- Keeps seven medium tubes in order where they cross the edge of a warm-water bath's deck.
- Datum: a point on the deck, 6 mm inside its edge, midway along the row of tubes.
- Tubes: 2.5 mm outside, at 6 mm pitch, running level 8 mm above the deck. They turn down into deck holes 32 mm further in.
- The deck offers two M3 threads, 28 mm to either side of the datum along the row.
- Tubes are replaced now and then, and must slide through without being pinched.
- Splashes of dilute acid, 37 °C, light tugs only.
- One per system, 40 a year.

Thin tubes need smooth guidance more than strength. Acetal is slippery and drills cleanly, and a block milled from bar costs little at this number. Acid attacks it slowly, so splashes must be wiped off.

The block is 12 × 66 × 12 mm. Its outer face is flush with the deck's edge, and 12 mm of guidance holds each tube straight before it bends down. The seven holes are 3.2 mm, so a 2.5 mm tube slides through with 0.7 mm to spare. At 6 mm pitch that leaves 2.8 mm of plastic between them, enough to drill without breaking through.

Closed holes mean that a tube has to be threaded, not clipped in, but it cannot jump out when tugged. Two 3.4 mm screw holes lie outside the row.

The model, in CadQuery:

```python
"""Line comb."""

import cadquery as cq

CHANNELS = 7
CLEAR = {3: 3.4, 4: 4.5, 5: 5.5, 6: 6.6}
COMB_Y = 40
COMB_SIZE = (12, 66, 12)
COMB_PITCH = 6
COMB_SCREWS = 56
LINE_HOLE = 3.2
LINE_YS = [COMB_Y + COMB_PITCH * (k - CHANNELS // 2) for k in range(CHANNELS)]


def make_line_comb():
    comb = (
        cq.Workplane("XY")
        .box(*COMB_SIZE, centered=(True, True, False))
        .edges("|Z")
        .fillet(2)
        .faces(">Z")
        .workplane(origin=(0, 0, COMB_SIZE[2]))
        .pushPoints([(0, -COMB_SCREWS / 2), (0, COMB_SCREWS / 2)])
        .hole(CLEAR[3])
    )
    lines = (
        cq.Workplane("YZ")
        .pushPoints([(y - COMB_Y, COMB_SIZE[2] - 4) for y in LINE_YS])
        .circle(LINE_HOLE / 2)
        .extrude(COMB_SIZE[0], both=True)
    )
    return comb.cut(lines)


result = make_line_comb()
```
